A floor-standing switch cabinet, 600 mm wide and 450 mm deep, stands on a plinth 100 mm high. This part forms either side of that plinth. Sizes run from its outer side face and from mid-depth.

- Carry half of a cabinet of up to 100 kg: 490 N.
- Floor: M12 anchors, 30 mm in, 175 mm to either side of mid-depth.
- Cabinet floor, on top: M8 bolts, 30 mm in, 140 mm to either side. Their nuts go on from inside the plinth.
- Front and rear covers, 1.2 mm thick, complete the 450 mm depth. Their M5 screws sit 12 mm in, 32.5 mm above and below mid-height.
- Two cross ties, 500 mm long, join both sides at the top, at front and rear.
- Anchors and nuts must be within reach once the covers are off.
- Indoors, -20 to +50 °C.
- 1,000 a year.

The side has to offer four faces: floor, cabinet, front cover and rear cover. One folded sheet gives all four, so it is 2 mm DC01, laser cut and bent, with no press tool to pay for at 1,000 a year.

It is 447.6 mm long, which is 450 less two covers. The flanges are 50 mm wide: that meets the 500 mm ties (600 - 2 × 50) and leaves 13 mm of sheet beyond each 14 mm anchor hole. They point inward, so a spanner reaches nuts and anchors through the open front.

If the whole load sat on the free edge of the top flange, its root would see 490 × 48 / (440 × 2² / 6) = 80 MPa, which DC01 stands.

The 30 mm end tabs have 6.4 mm holes for pressed-in M5 nuts. They are folded first and stop 2 mm short of the flanges, which then close over them. Powder coating follows welding, with the threads masked.

CAD program (FreeCAD, mm):

```python
"""Plinth channel. Origin: the middle of the web's outer face; flanges and end tabs point to +x."""

import math
import FreeCAD as App
import Part
from FreeCAD import Vector

DEPTH = 450
PLINTH_H = 100
PLINTH_T = 2
PLINTH_FLANGE = 50
PLINTH_TAB = 30
COVER_T, COVER_SCREW_IN, COVER_SCREW_PITCH = 1.2, 12, 65
PLINTH_L = DEPTH - 2 * COVER_T
ANCHOR_D, ANCHOR_IN, ANCHOR_PITCH, FLOOR_BOLT_PITCH = 14, 30, 350, 280  # for M12 floor anchors
CLEAR = {3: 3.4, 4: 4.5, 5: 5.5, 6: 6.6, 8: 9}
CLINCH = {4: (5.4, 7.9, 2), 5: (6.4, 8.7, 2), 6: (8.7, 11, 4)}  # pressed-in nuts: hole, body, height


def channel(width, leg, t):
    """U section with its outer face on x = 0 and its legs to +x, each bend with an inside radius of t."""
    u, v = 2 * t, width / 2 - 2 * t  # centre of the upper bend
    edges = []
    for r, s in ((2 * t, 1), (t, -1)):  # up the outside, then back down the inside
        k = r * math.sqrt(0.5)
        start = Vector(leg, -s * (v + r))
        bend1 = [Vector(u, -s * (v + r)), Vector(u - k, -s * (v + k)), Vector(u - r, -s * v)]
        bend2 = [Vector(u - r, s * v), Vector(u - k, s * (v + k)), Vector(u, s * (v + r))]
        end = Vector(leg, s * (v + r))
        edges += [
            Part.LineSegment(start, bend1[0]).toShape(),
            Part.Arc(*bend1).toShape(),
            Part.LineSegment(bend1[2], bend2[0]).toShape(),
            Part.Arc(*bend2).toShape(),
            Part.LineSegment(bend2[2], end).toShape(),
            Part.LineSegment(end, Vector(leg, s * (v + 3 * t - r))).toShape(),
        ]
    return Part.Face(Part.Wire(edges))


def run(section, length):
    """Extrudes a section evenly to both sides of the XY plane."""
    return section.translated(Vector(0, 0, -length / 2)).extrude(Vector(0, 0, length))


def across(size):
    return -size / 2, size / 2


def holes(spots, d, length, direction=Vector(0, 0, 1)):
    return [Part.makeCylinder(d / 2, length, spot, direction) for spot in spots]


t, zone = PLINTH_T, 2 * PLINTH_T
flanges = run(channel(PLINTH_H, PLINTH_FLANGE, t), PLINTH_L - 2 * zone).rotated(Vector(0, 0, 0), Vector(1, 0, 0), 90)
tabs = run(channel(PLINTH_L, PLINTH_TAB, t), PLINTH_H - 2 * zone)
plates = [  # the flanges run on over the tabs
    Part.makeBox(PLINTH_FLANGE - zone, PLINTH_L, t, Vector(zone, -PLINTH_L / 2, z))
    for z in (-PLINTH_H / 2, PLINTH_H / 2 - t)
]
side = flanges.multiFuse([tabs] + plates).removeSplitter()

cuts = holes([Vector(ANCHOR_IN, y, -PLINTH_H / 2) for y in across(ANCHOR_PITCH)], ANCHOR_D, PLINTH_H / 2)
cuts += holes([Vector(ANCHOR_IN, y, 0) for y in across(FLOOR_BOLT_PITCH)], CLEAR[8], PLINTH_H / 2)
cuts += holes(
    [Vector(COVER_SCREW_IN, -DEPTH / 2, z) for z in across(COVER_SCREW_PITCH)], CLINCH[5][0], DEPTH, Vector(0, 1, 0)
)

result = side.cut(cuts)
Part.show(result)
```
